Closes the outer end of a robot's elbow and keeps the outer bearing ring in place. Depths run inward from the end face of the aluminium housing.
- Housing: 174 mm outside, bore 139.93 mm, four M6 threads on a 156 mm circle.
- The ring's face lies at 30, give or take a few tenths, and its end play must be taken up at assembly. It may be touched only outside 134 mm diameter, as the roller cage turns within.
- A retainer of 112 mm turns inside, from 17 inward. Its screw heads reach out to 5.
- Sideways thrust from the arm in a hard stop: 120 kg at 2 g, about 2.4 kN outward.
- Flour dust outside, grease inside.
- 300 a year.

One turned cup does both jobs. Its spigot is 139.8 mm across, slides into the bore and ends at 29.5. The last half millimetre belongs to a shim, chosen at assembly to suit the bearing ring.

The inside is 134 mm, so the spigot's rim touches the ring and never the cage. That leaves a wall of 2.9 mm. Over its section of about 1,250 mm² the 2.4 kN make only 2 MPa. The flange works harder: each of the four screws holds 0.6 kN, 8 mm outside the spigot, and over some 25 mm of width that bends the 3 mm at about 130 MPa. Aluminium 6061-T6 yields at about 276, so it will do.

The floor's inner face lies 1 mm inside the housing's end, which leaves 4 mm to the turning screw heads. The flange is 172 mm across and 3 thick, with four 6.6 mm holes. I leave the middle closed, so dust could get in only under the flange. Nothing in the part seals that joint, against dust or grease, so the flange is bedded in a thin film of liquid gasket at assembly. It is turned in two chuckings, drilled and painted.

The model, in build123d:

```python
"""Elbow cover. z runs inward along the elbow's axis; the housing's end face lies at z = -220."""

import math
from collections import namedtuple
from functools import cache
from build123d import *

STOCK = 3  # on cast faces that are machined
LEAD = 0.6  # lead-in chamfers
SEAL_LEAD = 15  # degrees, where a lip seal is pushed on
SHIM = 0.5  # chosen at assembly, in steps of 0.02
POINT = 0.3  # height of a drill's point, in diameters
PITCH = {4: 0.7, 5: 0.8, 6: 1, 8: 1.25, 10: 1.5, 12: 1.75, 16: 2, 20: 2.5}
TAP_DRILL = {4: 3.3, 5: 4.2, 6: 5, 8: 6.8, 10: 8.5, 12: 10.2, 16: 14}
CLEAR = {4: 4.5, 5: 5.5, 6: 6.6, 8: 9, 10: 11, 12: 13.5, 16: 17.5}
FRONT = (1, 0, 0)
LEFT = (0, 1, 0)
UP = (0, 0, 1)
DOWN = (0, 0, -1)
CUT = Mode.SUBTRACT


def polar(length, angle):
    return length * math.cos(math.radians(angle)), length * math.sin(math.radians(angle))


def spot(x=0, y=0, z=0, way=UP):
    """A place on a face; its z points out of the metal."""
    across = Vector(LEFT) if way[0] else Vector(FRONT)
    return Location(Plane((x, y, z), across, way))


def ring(at, radius, angles, start=0):
    """Places on a circle: so many evenly spaced, or at the angles given."""
    angles = [start + 360 * k / angles for k in range(angles)] if isinstance(angles, int) else angles
    return [at * Pos(*polar(radius, a)) for a in angles]


def lifted(places, height, frame=Location()):
    return [frame * at * Pos(0, 0, height) for at in places]


def rounded_wire(points, radii):
    """A closed polygon with a radius at each corner."""
    corners = []
    for before, p, after, r in zip(points[-1:] + points[:-1], points, points[1:] + points[:1], radii):
        a, b = (before - p).normalized(), (after - p).normalized()
        half = math.radians(a.get_angle(b)) / 2
        corners.append((p + a * (r / math.tan(half)), p + (a + b).normalized() * (r / math.sin(half) - r), p + b * (r / math.tan(half))) if r else (p,))
    edges = []
    for corner, following in zip(corners, corners[1:] + corners[:1]):
        if len(corner) == 3:
            edges.append(Edge.make_three_point_arc(*corner))
        edges.append(Edge.make_line(corner[-1], following[0]))
    return Wire(edges)


def outline(corners, radius=0):
    """A sketch from corners (u, v) or (u, v, radius), anticlockwise."""
    return Face(rounded_wire([Vector(*c[:2]) for c in corners], [c[2] if len(c) > 2 else radius for c in corners]))


def oblong(u0, u1, v0, v1, radius=0):
    return outline([(u0, v0), (u1, v0), (u1, v1), (u0, v1)], radius)


def panel(width, height, radius=0):
    return oblong(-width / 2, width / 2, -height / 2, height / 2, radius)


def disc(d, u=0, v=0):
    return Face(Wire.make_circle(d / 2, Plane((u, v, 0))))


def prism(sketch, z0, z1, at=Location(), edge=0, crown=0, taper=0, mode=Mode.ADD):
    """Extrudes a sketch along the z of a place; edge rounds both ends, crown the upper one."""
    with BuildPart() as feature:
        extrude(Pos(0, 0, z0) * sketch, z1 - z0, dir=UP, taper=taper)
        ends = feature.faces().filter_by(Plane.XY).sort_by(Axis.Z)
        if edge or crown:
            fillet(ends[-1].edges() + (ends[0].edges() if edge else []), edge or crown)
    add(at * feature.part, mode=mode)


Turned = namedtuple("Turned", "start outside inside cone", defaults=[(), 0])  # steps (diameter, up to z), from z = start; cone: length of a seal's lead at the far end


def contour(start, steps, side, cone=0):
    """The (radius, z) line of the outside (side 1) or the bore (side -1), with a lead-in on each edge."""
    line = []
    for k, (d, end) in enumerate(steps):
        r, begin = d / 2, steps[k - 1][1] if k else start
        free = [d > 0 and (not 0 <= j < len(steps) or (d - steps[j][0]) * side > 0) for j in (k - 1, k + 1)]
        line += [(r - side * LEAD, begin), (r, begin + LEAD)] if free[0] else [(r, begin)]
        line += [(r, end - LEAD), (r - side * LEAD, end)] if free[1] else [(r, end)]
    if cone:
        line[-2:] = [(r, end - cone), (r - cone * math.tan(math.radians(SEAL_LEAD)), end)]
    return line


def turn(shape, at=Location(), mode=Mode.ADD):
    inside = shape.inside or [(0, shape.outside[-1][1])]
    spin(contour(shape.start, shape.outside, 1, shape.cone) + contour(shape.start, inside, -1)[::-1], at, mode)


def spin(corners, at=Location(), mode=Mode.ADD):
    """Revolves (radius, z) corners about the z of a place."""
    with BuildPart() as feature:
        revolve(Plane.XZ * outline(corners), Axis.Z)
    add(at * feature.part, mode=mode)


Cut = namedtuple("Cut", "kind at d depth over inner length", defaults=[0, 0, 0])


def drilled(places, d, depth, over=0):
    return [Cut("drill", at, d, depth, over) for at in places]


def pilot_hole(cut):
    """Diameter and full depth of the drill that makes or starts a hole."""
    if cut.kind == "tap":
        return TAP_DRILL[cut.d], cut.depth + 2 * PITCH[cut.d]
    return (cut.d - 0.2, cut.depth + 0.5) if cut.kind == "ream" else (cut.d, cut.depth)


@cache
def swept(cut):
    """The room that one feature takes out."""
    r, top = cut.d / 2, cut.over + 0.3
    with BuildPart() as room:
        if cut.kind == "flat":
            prism(panel(cut.length, cut.d, 10), 0, cut.over)
        elif cut.kind == "ledge":
            prism(oblong(-r, r, 0, STOCK + 1), 0, cut.over)
        elif cut.kind == "sink":
            prism(disc(cut.d), -cut.depth, cut.over)
        elif cut.kind == "undercut":
            prism(disc(cut.d), -cut.depth, cut.length - cut.depth)
        elif cut.kind == "groove":
            prism(disc(cut.d) - disc(cut.inner), -cut.depth, 0)
        elif cut.kind == "spigot":
            spin([(cut.inner / 2, -cut.depth), (r, -cut.depth), (r, 0), (cut.inner / 2 - LEAD, 0), (cut.inner / 2, -LEAD)])
        elif cut.kind == "bore":
            spin([(0, -cut.depth), (r, -cut.depth), (r, -LEAD), (r + LEAD, 0), (0, 0)])
        else:
            d, depth = pilot_hole(cut)
            step = [(d / 2, -cut.depth), (r, -cut.depth)] if d < cut.d else []
            spin([(0, -depth - POINT * d), (d / 2, -depth), *step, (r, top), (0, top)])
    return room.part.solid()


def machine(cuts):
    """Takes out faces and seats, then grooves and holes."""
    for kinds in (("flat", "ledge", "sink", "spigot", "bore"), ("undercut", "groove", "drill", "ream", "tap")):
        rooms = [c.at * swept(c._replace(at=None)) for c in cuts if c.kind in kinds]
        if rooms:
            add(rooms, mode=CUT)


HERE = Location()
ELBOW_D = 174
ELBOW_END = -220
ELBOW_BEARING = (100, 140, 25)
ELBOW_CUP = 20
ELBOW_BEARINGS_AT = (-108, -170)
ELBOW_CUPS, ELBOW_CAGE_ROOM = (ELBOW_BEARINGS_AT[0] - ELBOW_BEARING[2] + ELBOW_CUP, ELBOW_BEARINGS_AT[1] - ELBOW_CUP), 134  # the cups' outer faces
ELBOW_COVER_SCREWS = ring(HERE, 78, 4)
ELBOW_COVER = Turned(ELBOW_END - 3, [(ELBOW_D - 2, ELBOW_END), (139.8, ELBOW_CUPS[1] - SHIM)], [(0, ELBOW_END + 1), (ELBOW_CAGE_ROOM, ELBOW_CUPS[1] - SHIM)])
ELBOW_COVER_CUTS = drilled(lifted(ELBOW_COVER_SCREWS, 0, spot(z=ELBOW_COVER.start, way=DOWN)), CLEAR[6], 4)

with BuildPart() as cover:
    turn(ELBOW_COVER)
    machine(ELBOW_COVER_CUTS)

result = cover.part
```
